Two blocks limit the stroke of a measuring machine's vertical ram, one near each end of it. The same block should fit both places.

It sits on the ram's flat rear face, which is 50 mm wide with a 7 mm aluminium wall. Measured from the ram's centre line and that face, it has three neighbours. A rubber buffer, 15 mm across, meets it from above or below on the centre line, 23 mm out. A limit switch looks for a magnet, 6 x 3 mm, at 32 mm to the right and 7 mm out. A balancer's 1.5 mm wire pulls up on the lower block with 55 N, at 32 mm to the left and 7 mm out.

Allow 600 N at the buffer, since the motor may still be pushing. The upper block dips into an opening that reaches 42 mm left and 44 mm right of the centre line. Quantity: 400 a year.

One bar does all three jobs if it is wide enough for wire and magnet and deep enough for the buffer. So the stop is a piece of flat aluminium bar, 76 mm long, 28 mm deep and 18 mm high. It passes the opening with at least 4 mm on each side, and the buffer lands on it over most of its face.

To serve at both ends of the ram, it has a magnet pocket in its upper and its lower face, and a 2.5 mm wire hole right through. Only one pocket is filled on each block, and only the lower block holds the wire.

The 600 N acts 23 mm from the ram and tips the block over its edge, 9 mm from the screws: 600 x 23 / 9 = 1,530 N, shared by two M5 screws. Counterbores 9 mm deep leave 19 mm under the heads, so a 25 mm screw enters the ram's wall by 6 mm. The block is sawn, drilled, tumbled and anodised.

The part in CadQuery (millimetres):

```python
"""Ram stop. Meets a buffer, works a limit switch, and takes the balancer's wire. Seen from the machine's front, x runs to the left and y upward; z runs to the rear from the ram's face."""

import cadquery as cq

SIDES = (1, -1)
CLEAR = {3: 3.4, 4: 4.5, 5: 5.5, 6: 6.6, 8: 9, 10: 11, 12: 13.5}  # clearance holes
SINK = {3: 6.5, 4: 8, 5: 10, 6: 11, 8: 18}  # counterbores
GUIDE_MINI = dict(w=15, h=10, waist=12.6, pitch=40, screw=3, hole=3.5, head=6, sink=4.5, top=16, gap=4, wide=32, long=58.8, steel=43.4, bx=25, by=25, deep=4)
MAGNET_D, MAGNET_T, GLUE_PLAY = 6, 3, 0.1
REEL_X = -68
REEL_DRUM = 72
WIRE_Y = 32
SWITCH_BLOCK_X = 25.5
SWITCH_X = 6.5
SWITCH_Y = 9
RAM_W = 50
RAM_STOP = (76, 28, 18)
RAM_STOP_SCREWS = 28
FACE_Y = RAM_W / 2 + GUIDE_MINI["top"]

WIRE_X = REEL_X + REEL_DRUM / 2
RAM_MAGNETS = {s: (-SWITCH_BLOCK_X - SWITCH_X, s * RAM_STOP[2] / 2, FACE_Y - SWITCH_Y - RAM_W / 2) for s in SIDES}

length, depth, height = RAM_STOP
part = (
    cq.Workplane("XY")
    .box(length, height, depth, centered=(True, True, False))
    .faces(">Z")
    .workplane(origin=(0, 0, depth))
    .rarray(RAM_STOP_SCREWS, 1, 2, 1)
    .cboreHole(CLEAR[5], SINK[5], 9)
)
part = part.cut(
    cq.Workplane("XZ", origin=(-WIRE_X, 0, WIRE_Y - RAM_W / 2))
    .circle(2.5 / 2)
    .extrude(height, both=True)
)
for s, point in RAM_MAGNETS.items():
    part = part.cut(
        cq.Workplane("XZ", origin=point)
        .circle((MAGNET_D + GLUE_PLAY) / 2)
        .extrude(s * MAGNET_T)
    )

result = part
```
